A tipping tray's arm swings 60° on a flanged ball bearing, and this part holds that bearing off a steel frame. The frame is 2 mm sheet with a 6 mm reamed hole; the bearing, 6 mm in bore and 5 mm wide with an inner ring 8.2 mm across, must start 5.9 mm from the frame's outer face, and an M3 screw with a 9 mm washer at each end clamps the whole stack. The load is up to 120 N across the axis if the tray is blocked, in a dry, dusty hall, and 2,000 are needed yearly.

An M3 screw alone would locate neither frame nor bearing, so a sleeve with a 3.2 bore does that and leaves the screw only to clamp. It is turned from 303 stainless, which needs no plating on its fits.

- **Frame end:** a 5.95 pilot enters the hole for 1.8. It is 0.2 short of the sheet, so the washer clamps the sheet.
- **Collar:** 11 across. The load acts 8.4 from the frame, a moment of 120 x 8.4 = 1,008 N mm. The collar bears on a ring 11 outside and 6 inside, and 4 x 1,008 x 5.5 / (5.5² + 3²) = 565 N of screw tension keeps all of it seated. An M3 of class 8.8, tightened to 70% of its proof load, gives about 2,000 N, over three times that.
- **Bearing end:** the last 1 of the collar drops to 8 across, so it touches only the inner ring. The 6 mm journal is 4.8 long, again 0.2 short, so the other washer grips the ring.

CAD program (FreeCAD, mm):

```python
"""Pivot sleeve."""

import FreeCAD as App
import Part
from FreeCAD import Vector

ARM_Y = 82
SHEET = 2
FRAME_Y = 72
SLIP = 0.05
LEAD_IN = 0.3  # the chamfer of whatever enters a bore
PIVOT_BEARING, BEARING_FLANGE = (6, 13, 5), (15, 1.1)  # F686
ARM_T = 6


def turned(points):
    """A round body about z, from its section in (radius, z)."""
    section = [Vector(r, 0, z) for r, z in points]
    face = Part.Face(Part.makePolygon(section + section[:1]))
    return face.revolve(Vector(0, 0, 0), Vector(0, 0, 1), 360)


def shaft(steps, bore=0):
    """The section of a turned piece from its steps (diameter, from z, to z), with lead-ins at both ends."""
    points = [(d / 2, z) for d, z0, z1 in steps for z in (z0, z1)]
    (r0, z0), (r1, z1) = points[0], points[-1]
    return [(bore / 2, z0), (r0 - LEAD_IN, z0), (r0, z0 + LEAD_IN), *points[1:-1], (r1, z1 - LEAD_IN), (r1 - LEAD_IN, z1), (bore / 2, z1)]


PIVOT_STAND = ARM_Y - ARM_T / 2 - BEARING_FLANGE[1] - FRAME_Y  # from the frame to the bearing


def make_pivot_sleeve():
    d, _, width = PIVOT_BEARING
    return turned(shaft([(d - SLIP, 0.2 - SHEET, 0), (11, 0, PIVOT_STAND - 1), (8, PIVOT_STAND - 1, PIVOT_STAND), (d, PIVOT_STAND, PIVOT_STAND + width - 0.2)], 3.2))


result = make_pivot_sleeve()
Part.show(result)
```
